A scrubber's squeegee sucks water from between two curved rubber blades. This part is the wall that the rear blade is clamped against, and also the rear wall of the suction channel.

The datum is the flat underside of the stainless beam that carries it.

- The blade lies on its convex side, on an arc of 863 mm radius with a chord of 1,068 mm.
- A strap of 3 mm presses the 4 mm blade on with six M5 × 12 screws, 15 mm below the datum. They sit at 19, 56 and 94% of the half arc, on both sides of the middle.
- In work the floor is 54 mm below the datum. The blade needs room to bend, and grit must pass.
- The channel's inside should have nothing that catches fibres.
- Blade drag is below 200 N.
- Water, detergent, grit.

The plant needs 300 a year.

Drag is no issue: 200 N at the floor, 54 mm below the beam, gives about 2 MPa in a 5 mm wall. The screws set the thickness. Strap and blade take 7 of their 12 mm, and the 5 mm left fill a 5 mm wall exactly. The thread is as deep as the screw is thick. Where the clamped rubber gives by a tenth, a screw end stands 0.4 mm into the suction channel. That is no more than its chamfer, so no thread is bared there to catch fibres.

The strip is 36 mm high. Its lower edge stays 18 mm above the floor, clear of grit, and the blade can bend below it.

It is laser-cut flat from stainless 304 with its six holes, tapped, rolled to the 863 mm radius and welded under the beam. With so large a radius, rolling needs no special tool. The same curve carries on to both ends, so the blade is backed over its whole length.

The model, in OpenSCAD:

```openscad
// Rear rim. The datum, the beam's underside, is at z = 60; z = 0 is the unbent blade's edge, and in work the floor is at z = 6.

$fn = 96;
eps = 1;
ARC_STEPS = 240;

BLADE_HALF = 534;
BLADE_ARC = [1577, 1392];  // y of the rear wall's blade face, in the middle and at the tips
BEAM_Z = 60;
RIM_T = 5;
STRAP_Z = 45;
RIM_LOW = 24;
STRAP_SCREWS = [-0.94, -0.56, -0.19, 0.19, 0.56, 0.94];  // shares of the half arc
d = 5;

// Radius, half angle and centre of the rear blade face
rise = BLADE_ARC[0] - BLADE_ARC[1];
radius = (BLADE_HALF * BLADE_HALF + rise * rise) / (2 * rise);
half = asin(BLADE_HALF / radius);
centre = [0, BLADE_ARC[0] - radius];

function arc(r, from, to) =
    [for (i = [0 : ARC_STEPS]) let (a = from + (to - from) * i / ARC_STEPS) r * [cos(a), sin(a)]];

// The face between two arcs about the origin
module between_arcs(inner, outer) {
    polygon(concat(
        arc(outer, 90 - half, 90 + half),
        arc(inner, 90 + half, 90 - half)
    ));
}

translate(centre)
difference() {
    translate([0, 0, RIM_LOW])
        linear_extrude(BEAM_Z - RIM_LOW)
            between_arcs(radius - RIM_T, radius);

    for (s = STRAP_SCREWS)
        rotate([0, 0, 90 + half * s])
            translate([radius - RIM_T - eps, 0, STRAP_Z])
                rotate([0, 90, 0])
                    cylinder(d = d, h = RIM_T + 2 * eps);
}
```
